- Hides and protects a bundle of cables where it crosses an open, visible slot between two decks of a robot.
- The decks are 6 mm thick and their facing sides lie 51 mm apart, held by separate posts. Each has a 42 mm hole on the duct's axis.
- Up to seven cables of 3.5 to 5 mm pass through, some with plugs already fitted: keep at least 30 mm free inside. They bend away right at both ends.
- It bears no load from the decks and must not force them apart.
- It has to go in before the upper deck comes down, and stay put afterwards without tools.
- Wiped with disinfectant; in stray UV light.
- 600 a year.

Since the upper deck comes down last, it can trap the duct, and no screws are needed. Each end has a spigot 4 mm long that drops into the deck's hole. At 41.6 mm it has 0.2 mm of play all round, of which the powder coat takes about 0.1 mm, and it ends about 2 mm short of the deck's far side.

The body between the spigots is 45 mm across. That makes a shoulder 1.7 mm wide, which covers the hole's edge and keeps the duct from slipping through. The powder coat adds about 0.1 mm on each shoulder. A body as long as the gap, 51 mm, would grow to 51.2 mm and lift the deck off its posts, so it is turned to 50.6 ± 0.1 mm, measured bare. That leaves 0.1 to 0.3 mm free once it is coated.

The bore is 37 mm, well over the 30 mm asked, and leaves a spigot wall of 2.3 mm. Its ends have 1 mm chamfers, because the cables bend over them. A cable pulled tight also bears on the rim of the deck's hole, about 2 mm farther out, which is drawn sharp: the decks' designer is asked for a 1 mm chamfer on the far side of both holes, before cables go in. The spigot needs only the first 4 mm of the hole, so the chamfer takes nothing from its hold.

Aluminium tube needs only its ends turned. It is powder-coated black, and unlike bare plastic the metal doesn't age in UV.

CAD program (CadQuery, mm):

```python
"""Cable duct."""

import cadquery as cq

WALL = 3
WAIST_Z = 239
DRUM_Z = 284
LINER_T = 2
DECK_T = 6
MIDDLE_Z = WAIST_Z - WALL - DECK_T
UPPER_Z = DRUM_Z + 1 + LINER_T
SLOT_POST = (30, UPPER_Z - MIDDLE_Z - DECK_T, 8, 16)
DUCT_D = 45
DUCT_BORE = 37
DUCT_HOLE_D = 42
DUCT_SPIGOT = 4
DUCT_L = SLOT_POST[1] - 0.4  # between the shoulders, bare, +-0.1: powder coat adds 0.1 on each, and the rest stays free


def half_section(points):
    """Half of a round piece's section, as (radius, z)."""
    return cq.Workplane("XZ").polyline(points).close()


SPIGOT_R = DUCT_HOLE_D / 2 - 0.2
DUCT_END = [(DUCT_BORE / 2, 1 - DUCT_SPIGOT), (DUCT_BORE / 2 + 1, -DUCT_SPIGOT), (SPIGOT_R - 0.5, -DUCT_SPIGOT), (SPIGOT_R, 0.5 - DUCT_SPIGOT), (SPIGOT_R, 0), (DUCT_D / 2, 0)]
points = DUCT_END + [(r, DUCT_L - z) for r, z in DUCT_END[::-1]]

piece = half_section(points).revolve(360, (0, 0, 0), (0, 1, 0))

result = piece
```
